This shelf stands out from the side of a work platform's chassis and carries the hydraulic oil tank, with the exhaust silencer hanging below. Measured outwards from the machine's centre line and along from the shelf's middle, the chassis plate is at 210 mm, the tank's M8 bolts are at 312 and 638 by ±300 mm, the silencer's M8 bolts at 400 and 600 by -265 mm, and three tank ports, 48 mm wide at their collars, reach down through the shelf at (475, 215), (475, 75) and (545, -110). Tank, oil and silencer weigh about 60 kg and may jolt at 3 g; a separate rib supports the shelf near its middle, and 150 are needed yearly.

A flat sheet sticking out 450 mm would sag and shake, so the stiffness has to come from folds. I laser-cut 3.04 mm S235 and fold both ends down by 70 mm. With 1.8 kN at 265 mm from the chassis, the root sees 477 N m. The two lips alone, without the rib, would carry it at 477,000 / (2 × 2,483) = 96 MPa.

Folding down leaves the top flat and open, so the tank can be set down from above and water runs off. The shelf is 840 mm long, which keeps the bolts at ±300 mm well away from the bends.

All bolt holes are 9 mm for M8. The three port holes are 64 mm, 8 mm wider all round than the collars, so the welded tank drops in without fitting and the hoses can be reached. Every hole is cut in the flat, and the inner edge is welded to the chassis.

The part in FreeCAD (millimetres):

```python
"""Oil tank tray. X runs along the shelf from its middle, Y up from its top face, and Z outwards from the machine's centre line."""

import FreeCAD as App
import Part
from FreeCAD import Vector

SIDES = (-1, 1)
T3 = 3.04
BEND_RADIUS = {T3: 4}
CLEAR = {8: 9}
FRAME_X = 210
TRAY_L = 840
TRAY_W = 450
TRAY_LIP = 70
TANK_W = 280
TANK_FOOT = 40
TANK_X = 475
OIL_TANK_L = 700
TANK_BOLT_IN = 50
SILENCER_AT = (500, -265)
SILENCER_BOLTS = 200
OIL_OUTLET_Y = (-215, -75)
OUTLET_WAY = 64
CASE_DRAIN = (-70, 110)


def grid(dx, dy, centre=(0, 0)):
    return [(centre[0] + i * dx / 2, centre[1] + k * dy / 2) for i in SIDES for k in SIDES]


def bend_edges(shape, x, y):
    """The edges along Z at (-x, y) and (x, y)."""
    return [
        e for e in shape.Edges
        if all(abs(abs(v.X) - x) < 1e-4 and abs(v.Y - y) < 1e-4 for v in e.Vertexes)
        and abs(e.BoundBox.ZLength - TRAY_W) < 1e-4
    ]


def tank_bolts(length, y=0):
    return grid(TANK_W + TANK_FOOT + 6, length - 2 * TANK_BOLT_IN, (TANK_X, y))


def pair(spacing, centre):
    return [(centre[0] + s * spacing / 2, centre[1]) for s in SIDES]


OIL_PORTS = [*[(0, y) for y in OIL_OUTLET_Y], CASE_DRAIN]
holes = [(x, y, CLEAR[8]) for x, y in tank_bolts(OIL_TANK_L) + pair(SILENCER_BOLTS, SILENCER_AT)] + [(TANK_X - x, -y, OUTLET_WAY) for x, y in OIL_PORTS]

half = TRAY_L / 2
inner = half - T3
inside = BEND_RADIUS[T3]

# The shelf with a lip turned down at each end
corners = [
    (half, -TRAY_LIP), (half, 0), (-half, 0), (-half, -TRAY_LIP),
    (-inner, -TRAY_LIP), (-inner, -T3), (inner, -T3), (inner, -TRAY_LIP),
]
points = [Vector(x, y, FRAME_X) for x, y in corners]
tray = Part.Face(Part.makePolygon(points + points[:1])).extrude(Vector(0, 0, TRAY_W))
tray = tray.makeFillet(inside + T3, bend_edges(tray, half, 0))
tray = tray.makeFillet(inside, bend_edges(tray, inner, -T3))

# Holes down through the shelf
drills = [Part.makeCylinder(d / 2, T3 + 2, Vector(y, 1, x), Vector(0, -1, 0)) for x, y, d in holes]

result = tray.cut(drills)
Part.show(result)
```
